Three Hall sensors in a motor read a ring magnet that turns with the shaft. This part holds that magnet. Zero is a shoulder on the shaft, against which the part is pushed from behind.

- Shaft: 6.345 mm, with a flat 2.7 mm from the axis, from 2.8 to 7.8 mm. An M2.5 x 4 set screw bears on it.
- Magnet: 21 mm outside, 13 mm bore, 2.5 mm thick, bonded on. A flat in its bore, 5.9 mm from the axis, marks a north pole, which must line up with the shaft's flat. Its front face lies at zero and looks at the sensors.
- The field should be strong on the sensors' side.
- A key reaches the screw through an 8 mm hole in the motor's wall, centred at 5 mm.
- A fixed cup round the part is 22.4 mm inside at its narrowest. From 6 to 12 mm, a fixed ring leaves only 15.1 mm.
- Speed 4,000 rpm; 10,000 a year.

The hub should close the magnet's flux at the back, so it has to be magnetic steel. 11SMnPb30 cuts freely and is turned, reamed and parted from bar, then blackened.

The magnet sits on a spigot 12.96 mm across and 2.5 mm long, which leaves a 0.02 mm bond line. Behind it a flange of the magnet's own diameter, 1.2 mm thick, returns the flux and sets the magnet square. A flat milled on the spigot, 5.88 mm from the axis, keys the north pole in line with the set screw.

The screw's hole is 5.3 mm from the front, opposite the middle of the shaft's flat and within reach of the wall's hole. The boss is 13.6 mm across: the screw ends 2.7 + 4 = 6.7 mm from the axis, just below the surface, so nothing stands out to catch a wire. That also clears the fixed ring by at least 0.7 mm. The 6.37 mm bore slides on with 0.025 mm of play.

The part in CadQuery (millimetres):

```python
"""Sensor hub."""

import cadquery as cq

SCREW_D = 2.5
BOND = 0.02
RING_D = 21
RING_BORE = 13
RING_FLAT = 5.9
RING_T = 2.5
RING_BACK_T = 1.2
SENSOR_HUB_L, SENSOR_SCREW_Z = 8, 5.3  # from the hub's front; a key reaches the set screw through the hole in the motor's wall
BOSS_D = 13.6
BOSS_BORE = 6.37


def flat_at(distance, start, end):
    """What a flat takes off the +x side of a round."""
    return (
        cq.Workplane("XY")
        .box(5, 12, end - start, centered=(False, True, False))
        .translate((distance, 0, start))
    )


SENSOR_HUB = [(RING_BORE / 2 - BOND - 0.3, 0), (RING_BORE / 2 - BOND, 0.3), (RING_BORE / 2 - BOND, RING_T), (RING_D / 2, RING_T), (RING_D / 2, RING_T + RING_BACK_T),
              (BOSS_D / 2, RING_T + RING_BACK_T), (BOSS_D / 2, SENSOR_HUB_L)]

bore = BOSS_BORE / 2
screw_hole = (
    cq.Workplane("YZ", origin=(0, 0, SENSOR_SCREW_Z))
    .circle(SCREW_D / 2)
    .extrude(BOSS_D / 2)
)
hub = (
    cq.Workplane("XZ")
    .polyline([(bore, 0.3), (bore + 0.3, 0), *SENSOR_HUB, (bore, SENSOR_HUB_L)])
    .close()
    .revolve(360, (0, 0, 0), (0, 1, 0))
    .cut(flat_at(RING_FLAT - BOND, 0, RING_T))  # keys the ring in line with the set screw
    .cut(screw_hole)
)

result = hub
```
